A pool-cleaning robot rolls on two free side wheels, and each needs a holder under the tray: 60,000 a year, always wet with chlorinated, sandy water. Measured from the axle's centre line, the tray's flat underside lies 27 mm above, with screw bosses for 2.9 mm screws 25 mm fore and aft; the wheel is 40 mm across and 7 mm wide, its hub is 7.6 mm long, and it turns on a 4 mm steel pin with a 7 mm head and a clip groove that begins 21.2 mm from the head. The well's inner wall stands 16 mm from the wheel's middle plane, and a robot set down full of water can press 50 N up through one wheel.

The holder must grip the pin, leave the wheel free and carry 50 N while wet. Acetal does not swell much and lets the hub rub on it; at this volume it is moulded, with a slide on each side for the bosses and the pin's hole.

Two legs, 27 mm wide, hang from a 3 mm plate of 16.4 × 60 mm. They are 4 mm thick at the root and thin downward with the draft, so the gap at the axle is 8.3 mm for the 7.6 mm hub. The plate clears the tread by 4 mm.

Bosses bring the width over the legs to 20.9 mm, which leaves the pin 0.3 mm of end play before its clip. The hole is 3.92 mm, so the pin is pressed in and only the wheel turns. Each side bears on about 6.3 mm of pin: 25 N / (4 × 6.3) = 1 MPa. The plate has two 3.2 mm screw holes, and the legs' feet are rounded by 4 mm.

CAD program (FreeCAD, mm):

```python
"""Fork. About the axle."""

import math

import FreeCAD as App
import Part
from FreeCAD import Vector

CLEAR_D = 3.2
WELL_Z = 47
WHEEL_D = 40
AXLE_Z = WHEEL_D / 2
AXLE_D, AXLE_GRIP, FORK_W, FORK_SCREW_Y = 4, 21.2, 20.9, 25
AXLE_SEAT = AXLE_D - 0.08
PLATE_T, LEG_X, LEG_SIZE = 3, 5.95, (4, 27)
X, Z = Vector(1, 0, 0), Vector(0, 0, 1)


def rounded_box(size, corner, axis, r):
    """A box with its edges along the axis rounded."""
    box = Part.makeBox(*size, corner)
    return box.makeFillet(r, [e for e in box.Edges if abs(e.Curve.Direction.dot(axis)) > 0.99])


def rectangle(x, z, w, h):
    """A rectangular wire, centred on (x, 0, z)."""
    corners = [(-1, -1), (1, -1), (1, 1), (-1, 1), (-1, -1)]
    return Part.makePolygon([Vector(x + i * w / 2, j * h / 2, z) for i, j in corners])


def leg(x, z0, z1, taper, r):
    """A leg that narrows from z1 down to z0, with its foot rounded."""
    w, h = LEG_SIZE
    inset = 2 * (z1 - z0) * math.tan(math.radians(taper))
    body = Part.makeLoft([rectangle(x, z1, w, h), rectangle(x, z0, w - inset, h - inset)], True, True)
    foot = [e for e in body.Edges if abs(e.CenterOfMass.z - z0) < 0.01 and e.Length < w]
    return body.makeFillet(r, foot)


def holes(places, z0, z1, d):
    return [Part.makeCylinder(d / 2, z1 - z0, Vector(x, y, z0)) for x, y in places]


top, root = WELL_Z - AXLE_Z, LEG_X + 0.55

plate_w, plate_l = 2 * LEG_X + LEG_SIZE[0] + 0.5, 2 * FORK_SCREW_Y + 10
plate = rounded_box((plate_w, plate_l, PLATE_T), Vector(-plate_w / 2, -plate_l / 2, top - PLATE_T), Z, 5)
legs = [leg(x, -7.5, top - 2, 0.5, 4) for x in (-LEG_X, LEG_X)]
bosses = [Part.makeCone(4.7, 4.4, FORK_W / 2 - root, X * (s * root), X * s) for s in (1, -1)]
fork = plate.multiFuse(legs + bosses).removeSplitter()

# a groove in each leg's outer face, above the boss
grooves = [rounded_box((3, 8, 15), Vector(x, -4, 14.5 - 7.5), X, 2) for x in (root, -root - 3)]
axle = Part.makeCylinder(AXLE_SEAT / 2, AXLE_GRIP + 2, Vector(-(AXLE_GRIP + 2) / 2, 0, 0), X)
screws = holes([(0, FORK_SCREW_Y), (0, -FORK_SCREW_Y)], top - 4, top + 1, CLEAR_D)
for tool in grooves + [axle] + screws:
    fork = fork.cut(tool)

result = fork
Part.show(result)
```
